- The turning half of a robot arm's joint: it joins the output bearing to the next link.
- Distances run from the joint plane toward the output.
- The link has a 72 mm bore that begins at 2.5 mm, and six M3 screws pointing inward at 7 mm, at 30, 78, 162, 210, 258 and 342°.
- Crossed roller bearing: 61 mm outside, from 10 to 15 mm.
- An end cap enters the same 61 mm bore and presses on the bearing at 15 mm. Its flange face is at 16 mm. It has six M2.5 screws on a 66.5 mm circle, every 60° from 0, and two 2 mm dowels at 100 and 280°.
- The fixed half carries an O-ring of 1.5 mm cord at 5 mm, in a groove 50.2 mm across. Its flange ends at 1 mm, and from there to the bearing it is 52.5 mm across; the shell turns clear of both.
- A fixed trim ring, 77.8 mm inside, surrounds the gap.
- Torque 50 N m at peak; tilting moment 36 N m.
- 60 a year.

Everything here depends on the link's seat and the bearing running on one axis. I turn the shell from 6061-T6 and cut both diameters in one chucking.

The bearing bore stops on a shoulder at 10 mm. The shell ends at 15.8 mm, 0.2 short of the cap's flange, so the cap always clamps the bearing and never the shell. Below the shoulder the bore is 52.8 mm. It squeezes the O-ring's 1.5 mm cord to 1.3.

A thin rim, 76.4 mm across, stops the link endways and turns clear of the trim ring. The peak torque puts 50 / 0.036 / 6 = 231 N on each radial screw. If the dowels alone carried it at the cap, each would take about 750 N, or 71 MPa on its 5.3 mm of hole.

The tips of the axial holes reach the level of the radial threads, but the given angles keep them at least 18° apart. All of them are drilled in a jig.

The part in build123d (millimetres):

```python
"""Large output shell."""

import math
from typing import NamedTuple
from build123d import *

PIN_GRIP = 0.02
SEAT_WALL = 4
SEAT_FROM, SEAT_TO, SEAT_SCREW_Z = 2.5, 13, 7  # from the joint's plane, the same on both sides
RING_GROOVE = 1.2  # between the rims of two links
SEAT_ANGLES = (30, 78, 162, 210, 258, 342)  # in two groups, which clock the link and keep the key clear of it


class Actuator(NamedTuple):
    """One size of joint actuator. z runs toward the output, and is 0 between the two links"""

    name: str
    seat: float  # radius that fits the link
    ring: float  # half width of the grey ring
    bearing: tuple  # inner and outer radius of the crossed roller bearing
    neck: float  # radius of the room round the flexspline
    pilot: float  # radius at which the motor housing is centred
    spline: tuple  # circular spline: radius, width, radius of its screws, z of its seat
    cup: tuple  # flexspline: radius, length
    boss: tuple  # its boss: radius, bore radius, thickness, radius of its screws
    hub: tuple  # wave generator's hub: radius, length
    motor: tuple  # stator radius, air gap radius, rotor bore radius, height of the windings
    can: tuple  # the motor housing's wall, and the chamfer on its rear edge
    screws: tuple  # thread of the flexspline's, the circular spline's and the cap's screws
    dowel: tuple  # the flexspline's two dowels: diameter, length, and the radius at which they stand
    spline_screw_l: float
    bored: float  # how deep the link on the motor's side is bored, past all that is nearly as wide as the seat
    slip_ring: tuple  # the capsule's diameter and length
    adaptor: tuple  # how far the adaptor board is set outward, and the radius to which the cap is thick for its screws
    ratio: int
    torque: tuple  # rated and peak, N m
    speed: float  # degrees a second

    link = property(lambda a: a.seat + SEAT_WALL)
    bolts = property(lambda a: a.seat - 2.75)
    motor_bolts = property(lambda a: a.seat - 2.5)
    foot = property(lambda a: a.spline[3] - a.spline[1] - 2.5)
    cup_end = property(lambda a: a.spline[3] + a.cup[1])
    hub_end = property(lambda a: a.spline[3] - a.spline[1] - a.hub[1])
    stack_end = property(lambda a: a.hub_end - 3.2 - STACK)
    floor = property(lambda a: a.stack_end - a.motor[3] - 0.6)
    rear = property(lambda a: a.rear_race - SHIM[2] - 1)
    board = property(lambda a: a.rear - JOINT_BOARD_RISE)
    magnet = property(lambda a: a.board + ENCODER_GAP)
    tube_end = property(lambda a: a.cup_end + CUP_SPIGOT + 0.3)
    rear_race = property(lambda a: a.floor - ROTOR_BEARING[2] + ROTOR_RISE)


LARGE = Actuator("Large", 36, 12, (25, 30.5), 22.5, 31.5, (30, 6.5, 27, -9.5), (21.5, 21.4), (13.5, 5.5, 3.6, 9.5), (9.5, 4.6), (30, 21, 15, 4), (1.3, 4), (4, 3, 2.5), (3, 10, 10.5), 12,
                 25, (15.5, 24), (6.5, 18.6), 120, (38, 50), 36)
SMALL = Actuator("Small", 28, 10.5, (17.5, 23), 14.75, 22, (20, 5, 17.5, -7), (13.9, 17.2), (9.5, 4, 2.4, 6.5), (8, 3.6), (20, 12.75, 8.5, 3.6), (2, 0.5), (2.5, 2.5, 2), (2, 8, 7.5), 10,
                 22, (12.4, 13.5), (0, 14.2), 100, (5, 11), 48)
STACK = 8
ROTOR_BEARING = (5, 7.5, 4)
RACE_FROM = 10
SHELL_TO = 16
CAP_FLANGE_TO = 18.5
CUP_SPIGOT = 2
CAP_DOWELS = (100, 280)
ENCODER_T = 3
ENCODER_GAP = 0.5
JOINT_BOARD_RISE = ENCODER_T + 2 * ENCODER_GAP
FIT = 0.02
CAP_GAP = 0.2  # under the cap's flange, so that its spigot clamps the output bearing's outer ring at any width that this comes in
ROTOR_RISE = 0.6
SHIM = (13, 14.9, 0.3)
PITCH = {2: 0.4, 2.5: 0.45, 3: 0.5, 4: 0.7, 5: 0.8, 6: 1, 8: 1.25, 12: 1.75}
Z = Vector(0, 0, 1)


def polar(r, angle, z=0):
    return Vector(r * math.cos(math.radians(angle)), r * math.sin(math.radians(angle)), z)


SIX = range(0, 360, 60)


class Bore(NamedTuple):
    """A drilled hole, from its mouth along its axis; depth is that of its full diameter."""

    at: Vector
    along: Vector
    d: float
    depth: float
    tap: float = 0
    tap_depth: float = 0
    ream: bool = False
    sink: float = 0


def drilled(at, along, d, depth, ream=False):
    return Bore(Vector(at), Vector(along), d, depth, ream=ream)


def tapped(at, along, m, reach):
    """A thread for a screw whose tip goes so far in."""
    return Bore(Vector(at), Vector(along), round(m - PITCH[m] + 1e-6, 2 if m < 3 else 1), reach + 3.2 * PITCH[m], m, reach + 1.6 * PITCH[m])


def facing(at, way):
    """The place at a point whose z points that way."""
    return Location(Plane(Vector(at), z_dir=Vector(way)))


def broken(points):
    """A turned profile's corners (r, z); a third number chamfers that corner."""
    out = []
    for k, p in enumerate(points):
        for q in ([points[k - 1], points[(k + 1) % len(points)]] if len(p) > 2 else [None]):
            f = p[2] / math.dist(p[:2], q[:2]) if q else 0
            out.append((p[0] + (q[0] - p[0]) * f, p[1] + (q[1] - p[1]) * f) if q else p)
    return out


def half_section(points):
    """The sketch that is revolved about z."""
    return Face(Wire.make_polygon([(r, 0, z) for r, z in broken(points)]))


def bores(holes):
    """What the drills, taps and countersinks take away."""
    tools = []
    for h in holes:
        r = (h.tap or h.d) / 2
        points = [(0, 1), (h.sink / 2 + 1, 1), (r, r - h.sink / 2)] if h.sink else [(0, 1), (r, 1)]
        points += [(r, -h.tap_depth), (h.d / 2, -h.tap_depth)] if h.tap else []
        points += [(h.d / 2, -h.depth), (0, -h.depth - 0.3 * h.d)]
        tools.append(facing(h.at, -h.along) * Solid.revolve(half_section(points), 360, Axis.Z))
    return tools


def seat_threads(a, z):
    """The ring of radial threads that holds an actuator shell in its link."""
    return [tapped(polar(a.seat, t, z), -polar(1, t), 3, 4.4) for t in SEAT_ANGLES]


def output_shell_profile(a):
    bore, race, seat = a.bearing[0] + 1.4, a.bearing[1], a.seat - FIT
    rim = a.link - RING_GROOVE - 0.6  # it turns clear of the joint ring's rib
    return [(bore, 1.5, 0.4), (rim, 1.5), (rim, SEAT_FROM), (seat, SEAT_FROM), (seat, SEAT_TO - 0.5), (a.seat - 0.5, SEAT_TO), (a.seat - 0.5, SHELL_TO - CAP_GAP),
            (race, SHELL_TO - CAP_GAP, 0.3), (race, RACE_FROM), (race - 2, RACE_FROM), (race - 2, RACE_FROM - 1), (bore, RACE_FROM - 1)]


def output_shell_holes(a):
    top, (d, length, _) = SHELL_TO - CAP_GAP, SMALL.dowel
    dowels = [drilled(polar(a.bolts, t, top), -Z, d - PIN_GRIP, top - CAP_FLANGE_TO + length + 0.7, ream=True) for t in CAP_DOWELS]
    return [tapped(polar(a.bolts, t, top), -Z, a.screws[2], 5.5) for t in SIX] + dowels + seat_threads(a, SEAT_SCREW_Z)


profile = output_shell_profile(LARGE)
holes = output_shell_holes(LARGE)

with BuildPart() as piece:
    revolve(half_section(profile), Axis.Z)
    if holes:
        add(bores(holes), mode=Mode.SUBTRACT)

result = piece.part
```
